On each side of a prosthetic shin the head of a steel pivot pin shows, with a recess and an M4 puller thread at its bottom. This part closes the recess, keeps dirt and sweat out of the thread, and gives the side a smooth finish under trousers.
- Pin head: flat, 13 mm across; central recess 6.0 mm across and 2.5 mm deep.
- Frame round the head: a counterbore of 13.4 mm, whose edge stands about 1 mm above the head at top and bottom, and level with it in front and behind.
- It may stand at most 2 mm above the head, with no sharp edge.
- It carries no load, stays put in daily wear, and can be prised out for service.
- Two per leg, 3,000 a year.

With no load to carry, the cap only has to grip and look tidy. I turn it from acetal rod, which gives a little as it is pressed in, doesn't corrode, and needs no mould at 3,000 a year.

A peg of 6.1 mm goes into the 6.0 mm recess and holds by that 0.1 mm alone, so no glue gets into the puller's thread. It is 2.3 mm long, 0.2 less than the recess, so the head seats before the peg bottoms. A 0.3 mm chamfer starts it.

The head is 13 mm across, which covers the pin and leaves 0.2 mm all round in the counterbore. It is 1.2 mm thick, so it ends about 0.2 mm proud of the frame at top and bottom, and 1.2 mm in front and behind. Its rim is rounded by 0.8 mm so that cloth slides over it.

The model, in CadQuery:

```python
"""Pivot cap. Its axis is z, outward from the leg's middle plane; the face of the pin's head lies at z = 22.6."""

import cadquery as cq

PIVOT_SEAT = 22
PIVOT_HEAD = 0.6
PIVOT_CAP_D = 13
PIVOT_CAP = 1.2
PIVOT_PEG_D = 6
PIVOT_PEG = 2.5

low = PIVOT_SEAT + PIVOT_HEAD

peg = (
    cq.Workplane("XY", origin=(0, 0, low))
    .circle((PIVOT_PEG_D + 0.1) / 2)
    .extrude(-(PIVOT_PEG - 0.2))
    .faces("<Z")
    .edges()
    .chamfer(0.3)
)

cap = (
    cq.Workplane("XY", origin=(0, 0, low))
    .circle(PIVOT_CAP_D / 2)
    .extrude(PIVOT_CAP)
    .faces(">Z")
    .edges()
    .fillet(0.8)
    .union(peg)
)

result = cap
```
